We need a coupling between a drone's rotor shaft and its propeller. Take z = 0 on the top face of the shaft's upper bush, which the coupling's foot may touch.

The steel shaft is 1.97 mm across up to z 2.4, then 1.8 mm, with a knurl rolled on it, up to z 7.4. The coupling is pressed down over it and stays on. A feeler under the foot sets the end play, so nothing else may stop the coupling first.

The propeller's hub rests on the coupling at z 13.7. Its bore narrows from 4.75 mm at z 1.3 to 4.53 mm at the top, with two flats 3.6 mm apart from z 10 upward. A 1.7 mm tapping screw comes down through the hub, 3.9 mm deep. From z 0 to 0.8 the coupling turns in a 5.2 mm hole in a fixed roof.

It carries 8 mN m and 0.55 N of lift. Yearly need: 400,000.

The foot has to meet the feeler first, so the bore ends at z 7.9, 0.5 mm above the shaft's tip. Below z 2.9 it is 2.0 mm wide and clears the journal. Above that it is 1.765 mm and grips the knurl. The knurl's blank stretches it by 0.035 / 1.765 = 2 %, which acetal takes without cracking, and the crests bite in.

A 1 mm web separates this bore from the screw's pilot hole, 1.35 mm wide and 4.8 mm deep, so the screw can't push on the shaft.

Outside, the sleeve tapers from 4.6 mm by half a degree and slips into the hub. Two flats, 3.4 mm apart from z 9.8 up, carry the torque, so the screw only holds the lift.

It is moulded with the parting at the foot. A flat sunk 0.4 mm down one side takes the gate, so its stub can't rub in the roof's hole, where only 0.3 mm is free all round.

The part in FreeCAD (millimetres):

```python
"""Drive sleeve. The brief's z = 0, the top face of the upper bush, lies at TUBE_TOP here, which is 117.7."""

import math
import FreeCAD as App
import Part
from FreeCAD import Vector

WALL = 0.8  # the tower's roof, in whose hole the sleeve turns
PILOT = 1.35
GEAR_Z = 88.6
SHAFT_D = 2
SHAFT_L = 36.5
SHAFT_TIP = (1.8, 5)  # stepped down, so that its knurl passes the bushes
KNURL_GRIP = 0.035  # a bore is this much under the blank of its knurl
TOWER_TOP = 118.5
TUBE_TOP = TOWER_TOP - WALL
SLEEVE_D, SLEEVE_FLATS = 4.6, 3.4
SLEEVE_SHOULDER, SLEEVE_TOP = 127.5, 131.4
SLEEVE_ROOM = 0.5  # over the shaft's end, so that the sleeve stops on the feeler
SLEEVE_FLOOR = GEAR_Z + SHAFT_L + SLEEVE_ROOM
GATE_FLAT = 0.4  # sinks the sleeve's gate where it turns in the tower's roof
SLEEVE_WEB = 1  # between the shaft's bore and the screw's


def slope(angle):
    return math.tan(math.radians(angle))


def post(d, z0, z1, draft=0):
    """A boss, pin or cored hole of diameter d at z0; it widens by the draft toward z1."""
    base, height = Vector(0, 0, z0), z1 - z0
    if draft:
        return Part.makeCone(d / 2, d / 2 + height * slope(draft), height, base)
    return Part.makeCylinder(d / 2, height, base)


def flat(x, z0, z1, draft, angle=0):
    """The cutter of a flat at x from the axis at z0, turned about z by the angle; it widens by the draft toward z1."""
    profile = Part.makePolygon([
        Vector(x, -3, z0),
        Vector(3, -3, z0),
        Vector(3, -3, z1),
        Vector(x - (z1 - z0) * slope(draft), -3, z1),
        Vector(x, -3, z0),
    ])
    cutter = Part.Face(profile).extrude(Vector(0, 6, 0))
    cutter.rotate(Vector(0, 0, 0), Vector(0, 0, 1), angle)
    return cutter


sleeve = post(SLEEVE_D, TUBE_TOP, SLEEVE_TOP, -0.5)
for hand in (1, -1):
    sleeve = sleeve.cut(flat(SLEEVE_FLATS / 2, SLEEVE_SHOULDER, SLEEVE_TOP, 0.6, hand * 90))
sleeve = sleeve.cut(flat(SLEEVE_D / 2 - GATE_FLAT, TUBE_TOP, SLEEVE_TOP, 0.6))
sleeve = sleeve.cut(post(SHAFT_D, TUBE_TOP, SLEEVE_FLOOR - SHAFT_TIP[1]))
sleeve = sleeve.cut(post(SHAFT_TIP[0] - KNURL_GRIP, TUBE_TOP, SLEEVE_FLOOR))
sleeve = sleeve.cut(post(PILOT, SLEEVE_FLOOR + SLEEVE_WEB, SLEEVE_TOP))
sleeve = sleeve.cut(post(SHAFT_D + 0.5, TUBE_TOP, TUBE_TOP + 0.3, -45))

result = sleeve
Part.show(result)
```
